A short rail joins two table legs at each end of the frame and helps to hold the top down.

From the rail's middle, the leg faces are at x = ±127. Each leg has a mortise 12 mm wide, 75 mm high and 56 mm deep, on the rail's centreline. Two 8 mm pegs pass through it 32 mm from the leg's face, 20 mm above and below the middle. The top's underside is 62.5 mm above the middle.

Two wooden buttons, 30 mm wide, grip the inner face at x = ±80. Their tongues are 9.5 mm thick, start 12 mm below the top and enter 10.8 mm. The top swells and shrinks along this rail by about 5 mm a year, and the buttons move with it.

When a foot catches on the floor, the joint sees 102 Nm in the plane of the rail. 240 a year, indoors.

With only 254 mm between the legs, this rail is stiff already, and its joints decide the sizes. The tenons are 11.9 × 74.9 mm, so 102 Nm gives 9.2 MPa at the neck, which pine stands. They run 55 mm into the 56 mm mortises, and the peg holes cross them a little past half-way.

The rail is 22 mm thick, which gives the 12 mm tenon a 5 mm shoulder on each face. It is 125 mm deep.

Each button slot is 50 mm long, 10 mm high and 12 mm deep. The square tongue of a 30 mm button can slide 5 mm either way before it meets the slot's rounded ends, which covers the top's 5 mm. The slot is 0.5 mm higher than the tongue, so it doesn't bind.

The rail is sawn, drilled and routed with ordinary cutters.

The model, in CadQuery:

```python
"""End apron."""

import cadquery as cq

DOWEL_D = 8
LEG_Y = 162
HEAD = 70
APRON_DEPTH = 125
RAIL_THICK = 22
TENON_THICK, TENON_WIDTH, TENON_LENGTH = 12, 75, 55
TENON_PEG = 32  # from the shoulder
PEG_ROWS = (-20, 20)
GLUE = 0.1
SLOT_DROP, SLOT_WIDTH, SLOT_LENGTH, SLOT_DEPTH = 12, 10, 50, 12
END_BUTTONS = (-80, 80)
INSIDE_Y = LEG_Y - HEAD / 2
SLOT_Z = APRON_DEPTH / 2 - SLOT_DROP - SLOT_WIDTH / 2

half = INSIDE_Y

# One long bar through the rail makes the tenons at both ends
tenons = cq.Workplane("XY").box(
    2 * (half + TENON_LENGTH), TENON_THICK - GLUE, TENON_WIDTH - GLUE
)

pegs = (
    cq.Workplane("XZ")
    .pushPoints([(x, z) for x in (-half - TENON_PEG, half + TENON_PEG) for z in PEG_ROWS])
    .circle(DOWEL_D / 2)
    .extrude(RAIL_THICK, both=True)
)

# Button slots, sunk from the inner face (+y)
slots = (
    cq.Workplane("XZ", origin=(0, RAIL_THICK / 2, SLOT_Z))
    .pushPoints([(x, 0) for x in END_BUTTONS])
    .slot2D(SLOT_LENGTH, SLOT_WIDTH)
    .extrude(SLOT_DEPTH)
)

result = (
    cq.Workplane("XY")
    .box(2 * half, RAIL_THICK, APRON_DEPTH)
    .union(tenons)
    .cut(pegs)
    .cut(slots)
)
```
